- Carries a robot arm's shoulder above its lift carriage, and slides up and down through the column's top in clean air.
- Datum: tube axis, on the carriage deck's top face.
- Deck: spigot 194.85 mm across and 3 high. Flat seat from x = -83 to 93. Twelve M4 screws come from below at radius 101.75, at ±50 to ±130 degrees from x in steps of 16; they reach 9.5 mm up.
- Shoulder housing: its rim, 212 mm across, rests at z = 421. Its spigot is 194.85 mm across and hangs 24 mm down. Eight radial M6 threads lie at z = 409, the first at 22.5 degrees.
- Column top: a 215 mm hole, to be left with a narrow, even gap.
- Inside: a motor plate 188 mm across, which shifts 2 mm sideways, and cables.
- Tilting moment: up to 590 N m at the foot.
- Quantity: 40 yearly.

Hole and motor plate leave a ring between 192 and 215 mm. An outside of 212 gives a 1.5 mm gap to the column's top; a bore of 194 leaves the shifted motor plate 1 mm.

Strength is no issue. At the thinnest section, 212 over 195 mm, 590 N m makes 2.2 MPa. The wall is there for stiffness and threads.

The piece is turned from aluminium 6061-T6 tube in two set-ups, with a 195 mm seat in each end. The lower seat is 5 mm deep and the upper one 26, so each spigot enters fully and the rims carry the load.

Twelve M4 threads, 12 mm deep, stand in the 8.5 mm wall at the foot. When the arm leans sideways the tube tips about the deck's near edge, and the farthest screws see about 0.8 kN each.

At the top, eight M6 countersunk holes go through the wall. Sunk heads are needed, as this end passes the narrow gap.

The part in CadQuery (millimetres):

```python
"""Lift tube."""

import math
import cadquery as cq


def polar(radius, angles, centre=(0, 0)):
    return [(centre[0] + radius * math.cos(math.radians(a)), centre[1] + radius * math.sin(math.radians(a))) for a in angles]


def both(points):
    """The points and their mirror images across the x axis."""
    return [(x, side * y) for x, y in points for side in ((1, -1) if y else (1,))]


PITCH = {2: 0.4, 3: 0.5, 4: 0.7, 5: 0.8, 6: 1, 8: 1.25, 10: 1.5, 12: 1.75}
CLEARANCE = {2: 2.4, 3: 3.4, 4: 4.5, 5: 5.5, 6: 6.6, 8: 9, 10: 11}
FLAT_HEAD = {"ISO10642": 2.24, "ISO7046": 1.84}  # head diameter over thread diameter
LEAD_IN = 0.5
SPIGOT_H = 3
TUBE_D = 212
TUBE_BORE = 194
TUBE_SEAT_D = 195
TUBE_L = 421
TUBE_SCREWS = both(polar((TUBE_D + TUBE_SEAT_D) / 4, range(50, 131, 16)))
TUBE_TOP_SCREWS, TUBE_TOP_SCREW_DROP = [22.5 + 45 * k for k in range(8)], 12
HOUSING_SKIRT = 24


def tapped(d, depth):
    """A blind thread, with its tap drill two pitches deeper."""
    core, floor = d - PITCH[d], depth + 2 * PITCH[d]
    tip = floor + core / 2 * math.tan(math.radians(20))
    return (
        cq.Workplane("XZ")
        .polyline([(0, 0), (d / 2, 0), (d / 2, depth), (core / 2, depth), (core / 2, floor), (0, tip)])
        .close()
        .revolve(360, (0, 0), (0, 1))
    )


def countersunk(radius, z, d, through, standard="ISO10642"):
    """A countersunk hole in along the x axis, its cone carried 1 mm out past the given radius."""
    wide = FLAT_HEAD[standard] * d
    mouth, neck = radius + 1, radius - (wide - CLEARANCE[d]) / 2
    return (
        cq.Workplane("XZ", origin=(0, 0, z))
        .polyline([(mouth, 0), (mouth, wide / 2 + 1), (neck, CLEARANCE[d] / 2), (radius - through, CLEARANCE[d] / 2), (radius - through, 0)])
        .close()
        .revolve(360, (0, 0), (1, 0))
    )


LIFT_TUBE = [(TUBE_SEAT_D / 2, 0), (TUBE_D / 2, 0), (TUBE_D / 2, TUBE_L), (TUBE_SEAT_D / 2, TUBE_L), (TUBE_SEAT_D / 2, TUBE_L - HOUSING_SKIRT - 2),
             (TUBE_BORE / 2, TUBE_L - HOUSING_SKIRT - 3), (TUBE_BORE / 2, SPIGOT_H + 3), (TUBE_SEAT_D / 2, SPIGOT_H + 2)]


def make_lift_tube():
    tube = (
        cq.Workplane("XZ")
        .polyline(LIFT_TUBE)
        .close()
        .revolve(360, (0, 0), (0, 1))
        .faces("|Z")
        .edges()
        .chamfer(LEAD_IN)
    )

    thread = tapped(4, 12)
    for x, y in TUBE_SCREWS:
        tube = tube.cut(thread.translate((x, y, 0)))

    screw = countersunk(TUBE_D / 2, TUBE_L - TUBE_TOP_SCREW_DROP, 6, 12)
    for a in TUBE_TOP_SCREWS:
        tube = tube.cut(screw.rotate((0, 0, 0), (0, 0, 1), a))
    return tube


result = make_lift_tube()
```
